A drone's camera pod hangs between two fixed eyes and tilts 90°. One identical part at each side is its bearing and covers the eye. A servo in the pod turns the pod against the left one.

Datum: the tilt axis at the eye's outer face; z outward.
- Eye: 15.4 mm across, z −1.5 to 0, bore 7.1. A 2.1 mm hole lies 5.7 from the axis.
- Pod wall: z −2.9 to −1.8, bore 7.2. It turns.
- Servo shaft, left side only: 3.8 mm with a flat 1.4 from the axis, ending at z −2.3. The servo's case begins at z −7.0.
- The nose's underside is 10.5 mm above the axis, the floor 15.5 below.
- Loads: 20 mN·m from the servo; a 7 g pod in 3 g landings.
- Fitted from outside, after the pod is in place. 400,000 a year.

The loads are tiny, so fit and looks decide. One ABS moulding serves both sides; the right one simply leaves its socket empty.

The journal is about 7 mm across and reaches to z −6.1. It passes through the eye and the pod's wall, where about 0.1 mm of radial play lets the pod turn. A D-shaped socket in its end takes the servo's shaft over 3.8 mm, with 0.03 to 0.06 mm of play all round. That alone would let the pod nod by a degree or more each way, and the picture with it, so a crush rib 0.15 mm high, opposite the socket's flat, presses the shaft against that flat. At 20 mN·m the edge of the flat carries about 16 N.

That torque must not turn the cap, so a 1.9 mm pin enters the eye's hole, 5.7 mm from the axis, and glue holds the cap in place.

The round cover is 17.6 mm across and 5.5 mm high. It hides the eye and stays 1.7 mm below the nose. It is hollow, with a 1.2 mm face, and a rib joins journal and rim. All of it leaves a two-plate mould along the axis.

Behind a 1.2 mm face about 0.7 mm is the limit: a rib 2 mm thick, or a plain journal's 1.6 mm wall, would draw sink marks into it. So the rib is 0.7 mm thick, and the pin is a cross of two 0.7 mm blades, 1.9 across, that runs up to the face. The journal is cored out too: a 0.7 mm wall follows the socket, and six 0.7 mm ribs run from it out to the same 7 mm, one of them behind each edge of the flat and one behind the crush rib. These are the sizes at the face; draft thins wall and ribs to about 0.5 mm at the journal's end. The socket runs right up to the face, which would be 1.7 mm thick there if it ended 0.5 mm sooner. The rim is 1.5 mm thick, about a quarter more than the face, and laps 0.4 mm over the eye; at 1.9 mm it would lap further, but sink as well. The face has a spark-eroded texture, which hides what faint marks are left.

The part in CadQuery (millimetres):

```python
"""Cheek cap. The round cheek, along z from the eye outward; its journal carries the pod, and its socket takes the servo's output."""

import math
import cadquery as cq

WALL = 1.2
DRAFT = 1.0
EYE_X = (14.8, 16.3)
CHEEK_D = 17.6
CHEEK_X = 21.8
JOURNAL_D, SPLINE_D, SPLINE_FLAT, CHEEK_KEY = 7.0, 3.8, 1.4, 5.7
SERVO_X = (-5.2, 9.3)


def tan(degrees):
    return math.tan(math.radians(degrees))


def cone(x, d_root, d_tip, root, tip):
    direction = cq.Vector(0, 0, math.copysign(1, tip - root))
    return cq.Workplane(obj=cq.Solid.makeCone(d_root / 2, d_tip / 2, abs(tip - root), cq.Vector(x, 0, root), direction))


def post(x, d, root, tip, draft):
    """A boss or cored hole along z: d across at the tip, wider toward the root."""
    return cone(x, d + 2 * abs(tip - root) * tan(draft), d, root, tip)


def rib(x0, x1, y0, y1, root, tip, draft):
    """A rib: the rectangle is its tip, and it widens toward its root."""
    by = 2 * abs(tip - root) * tan(draft)
    return (
        cq.Workplane("XY", origin=((x0 + x1) / 2, (y0 + y1) / 2, root))
        .rect(x1 - x0 + by, y1 - y0 + by)
        .workplane(offset=tip - root)
        .rect(x1 - x0, y1 - y0)
        .loft(ruled=True)
    )


high, reach = CHEEK_X - EYE_X[1], SERVO_X[1] + 0.9 - EYE_X[1]
# the outlines of journal and pin, and the blades that fill them: 0.7 thick where they meet the visible face, so that it doesn't sink
journal = post(0, JOURNAL_D - 0.12, high - 1, reach, 0.5)
pin = post(CHEEK_KEY, 1.9, high - 1, -1.4, 0.5)
blade = rib(1, CHEEK_D / 2, -0.25, 0.25, high, reach - 1, 0.5)
cross_blade = rib(CHEEK_KEY - 0.25, CHEEK_KEY + 0.25, -2, 2, high, reach - 1, 0.5)

part = cone(0, CHEEK_D, CHEEK_D - 0.2, 0, high).faces(">Z").edges().chamfer(0.8)
part = part.cut(post(0, CHEEK_D - 2 * WALL - 0.8, 0, high - WALL, DRAFT))
# the socket's wall, also 0.7 thick at the face
wall = post(0, SPLINE_D + 1.16, high - 1, reach, 0.5)
part = part.union(wall.intersect(rib(-4, SPLINE_FLAT + 0.57, -4, 4, high, reach - 1, 0.5)))
# one blade is a rib of the journal, the rib to the rim and half of the pin
inside = cq.Workplane("XY").circle(CHEEK_D / 2 - WALL).extrude(high - 1)
part = part.union(blade.intersect(journal.union(pin).union(inside)))
part = part.union(cross_blade.intersect(pin))
# the journal's other ribs: at 42 and 318 behind the flat's edges, at 180 behind the crush rib
for angle in (42, 111, 180, 249, 318):
    part = part.union(blade.rotate((0, 0, 0), (0, 0, 1), angle).intersect(journal))

radius, flat = SPLINE_D / 2 + 0.06, SPLINE_FLAT + 0.06
half = math.sqrt(radius**2 - flat**2)
socket = (
    cq.Workplane("XY", origin=(0, 0, reach))
    .moveTo(flat, half)
    .threePointArc((-radius, 0), (flat, -half))
    .close()
    .extrude(high - WALL - reach, taper=0.5)
)
part = part.cut(socket)
# a crush rib, 0.15 high, that presses the shaft against the flat; it begins 0.5 inside the mouth
crest = 0.15 - SPLINE_D / 2 - 0.06
root, tip = high - 1, reach + 0.5
by = (root - tip) * tan(0.5)
back, side = crest - 0.4 - by, 0.4 + by * (1 + math.sqrt(2))
crush_rib = (
    cq.Workplane("XY", origin=(0, 0, root))
    .polyline([(crest + by * math.sqrt(2), 0), (back, side), (back, -side)])
    .close()
    .workplane(offset=tip - root)
    .polyline([(crest, 0), (crest - 0.4, 0.4), (crest - 0.4, -0.4)])
    .close()
    .loft(ruled=True)
)
result = part.union(crush_rib)
```
